A lift-off stirrer is pulled tight against one bracket on the outside of a cooking pot, and this is that bracket. Heights are from the pot's base, radii from its axis. The 1 mm copper wall leans out 9.5° and has two 5.1 mm holes at height 129, 10° either side of the bracket's middle, where its outside radius is 121. Above them the wired rim is a 7 mm bead centred at radius 133.3, height 152. The stirrer offers an upright face at radius 167 between cheeks 36.3 mm apart. Its M6 stud, at height 165, comes down from above, and a knob with an 18 mm boss tightens from outside. A 6 mm handle rod rests over the bead, out to radius 142 and down to height 152. Expect 45 N inward at the stud, 19 N sideways, and steam. We need 3,000 a year.

The inward pull acts 36 mm above the wall holes, and a 1 mm copper wall should not take that tipping alone. The bracket therefore has a flat shelf that bears up under the wired rim, 148.4 mm above the base, and passes beneath the handle rod.

It is one piece of 3 mm mild steel, laser cut, bent and zinc plated, so it needs no press tool. Two legs 18 mm wide follow the wall's slope to 5.4 mm rivet holes. Inside bend radii are 3 mm, one thickness.

Outside the handle the plate turns up into a tongue 36 mm wide, which leaves 0.15 mm a side between the cheeks. Its 6.4 mm slot is open at the top so that the stud drops in, and ends 1 mm below the stud, so the slot never sets the stirrer's height. At 45 N the tongue's root sees 45 × 18 / 54 mm³ = 15 MPa.

CAD program (OpenSCAD, mm):

```openscad
// Clamp seat. Two riveted legs, a shelf that bears under the pot's wired rim, and an upright tongue.

$fn = 96;
eps = 0.01;

POT_T = 1;
FLOOR_R = 98;
SLOPE = 9.5;
FLARE_R = 13;
FLARE = 70;
RIM_WIRE = 5;
ROWS = 12;
ROW_PITCH = 10.5;
RIVET_Z = 129;
LUG_HOLE = 5.4;
SEAT_SPREAD = 10;  // degrees from the middle to each of the seat's rivets

// bracket with a slotted tongue
SEAT_T = 3;
SEAT_BEND = 4.5;
SEAT_LEG = 18;
SEAT_W = 36;
SEAT_TOP = 188;
SLOT_W = 6.4;
SLOT_Z = 161;
TONGUE_R = 2;

LIP_BACK = 171;
CHEEK = 4;
SIN = sin(SLOPE);
COS = cos(SLOPE);
ROW_Z = [for (k = [0 : ROWS - 1]) RIVET_Z + ROW_PITCH * (k + 2 - ROWS)];
WALL_TOP = ROW_Z[ROWS - 1] + ROW_PITCH / 2;
BEAD = RIM_WIRE / 2 + POT_T;
BEAD_Z = WALL_TOP - FLARE_R * SIN + (FLARE_R - BEAD) * sin(SLOPE + FLARE);
SHELF_Z = BEAD_Z - BEAD - SEAT_T / 2;
SEAT_Y = LIP_BACK - CHEEK;

// The pot's inside radius at height z.
function wall_r(z) = FLOOR_R + z * SIN / COS;

// Each row of the spun wall is slightly crowned, about this height on the axis.
function row_centre(z) = z + wall_r(z) * SIN / COS;

function row_radius(z) =
    let (top = z + ROW_PITCH / 2)
    norm([wall_r(top), top - row_centre(z)]);

// The radius and height of a place on a row's crown.
function on_wall(z, out = 0) =
    let (reach = row_radius(z) + out)
    [reach * COS, row_centre(z) - reach * SIN];

LEG_X = on_wall(RIVET_Z, POT_T + SEAT_T / 2)[0];
LEG_Z = on_wall(RIVET_Z, POT_T + SEAT_T / 2)[1];
LEG_RISE = (SHELF_Z - LEG_Z - SEAT_BEND * (1 - SIN)) / COS;
SHELF_IN = LEG_X + LEG_RISE * SIN + SEAT_BEND * COS;
SHELF_OUT = SEAT_Y + SEAT_T / 2 - SEAT_BEND;
TONGUE_Z = SHELF_Z + SEAT_BEND;
BEND_IN = SEAT_BEND - SEAT_T / 2;
BEND_OUT = SEAT_BEND + SEAT_T / 2;

// A point on a bend about (x, z).
function around(x, z, radius, angle) = [x + radius * cos(angle), z + radius * sin(angle)];

// The points of a bend about (x, z), from one angle to another.
function arc(x, z, radius, start, end) =
    let (n = ceil(abs(end - start) * $fn / 360))
    [for (i = [0 : n]) around(x, z, radius, start + (end - start) * i / n)];

// The seat's flat middle, from its two legs to its tongue.
module seat_shelf() {
    c = cos(SEAT_SPREAD);
    s = sin(SEAT_SPREAD);
    legs = [for (p = [[2, -1], [0, -1], [0, 1], [2, 1]]) [SHELF_IN + p[0], p[1] * SEAT_LEG / 2]];
    half = [
        for (p = legs) [p[0] * c - p[1] * s, p[0] * s + p[1] * c],
        [SHELF_OUT - 2, SEAT_W / 2],
        [SHELF_OUT, SEAT_W / 2]
    ];
    translate([0, 0, SHELF_Z])
        linear_extrude(height = SEAT_T, center = true)
            polygon([
                for (p = half) [p[0], -p[1]],
                for (i = [len(half) - 1 : -1 : 0]) half[i]
            ]);
}

// A leg with its bend, its round foot and its rivet hole.
module seat_leg() {
    z = SHELF_Z - SEAT_BEND;
    start = 180 - SLOPE;
    wall = on_wall(RIVET_Z, POT_T);
    difference() {
        union() {
            rotate([90, 0, 0])
                linear_extrude(height = SEAT_LEG, center = true)
                    polygon([
                        [LEG_X - SEAT_T / 2 * COS, LEG_Z + SEAT_T / 2 * SIN],
                        each arc(SHELF_IN, z, BEND_OUT, start, 90),
                        [SHELF_IN + eps, z + BEND_OUT],
                        [SHELF_IN + eps, z + BEND_IN],
                        each arc(SHELF_IN, z, BEND_IN, 90, start),
                        [LEG_X + SEAT_T / 2 * COS, LEG_Z - SEAT_T / 2 * SIN]
                    ]);
            translate([wall[0], 0, wall[1]])
                rotate([0, 90 + SLOPE, 0])
                    cylinder(h = SEAT_T, d = SEAT_LEG);
        }
        translate([wall[0], 0, wall[1]])
            rotate([0, 90 + SLOPE, 0])
                cylinder(h = 3 * SEAT_T, d = LUG_HOLE, center = true);
    }
}

// The bend from the shelf up to the tongue.
module seat_bend() {
    rotate([90, 0, 0])
        linear_extrude(height = SEAT_W, center = true)
            polygon([
                [SHELF_OUT - eps, TONGUE_Z - BEND_OUT],
                each arc(SHELF_OUT, TONGUE_Z, BEND_OUT, -90, 0),
                [SHELF_OUT + BEND_OUT, TONGUE_Z + eps],
                [SHELF_OUT + BEND_IN, TONGUE_Z + eps],
                each arc(SHELF_OUT, TONGUE_Z, BEND_IN, 0, -90),
                [SHELF_OUT - eps, TONGUE_Z - BEND_IN]
            ]);
}

// Above its bend; the knob's stud drops into the open slot.
module seat_tongue() {
    translate([SEAT_Y, 0, 0])
        rotate([90, 0, 90])
            linear_extrude(height = SEAT_T) {
                offset(r = TONGUE_R)
                    offset(delta = -TONGUE_R)
                        difference() {
                            translate([-SEAT_W / 2, TONGUE_Z])
                                square([SEAT_W, SEAT_TOP - TONGUE_Z]);
                            hull()
                                for (z = [SLOT_Z + SLOT_W / 2, SEAT_TOP + SLOT_W])
                                    translate([0, z])
                                        circle(d = SLOT_W);
                        }
                // square corners where the tongue meets its bend
                translate([-SEAT_W / 2, TONGUE_Z])
                    square([SEAT_W, 2 * TONGUE_R]);
            }
}

union() {
    seat_shelf();
    for (i = [-1, 1])
        rotate([0, 0, i * SEAT_SPREAD])
            seat_leg();
    seat_bend();
    seat_tongue();
}
```
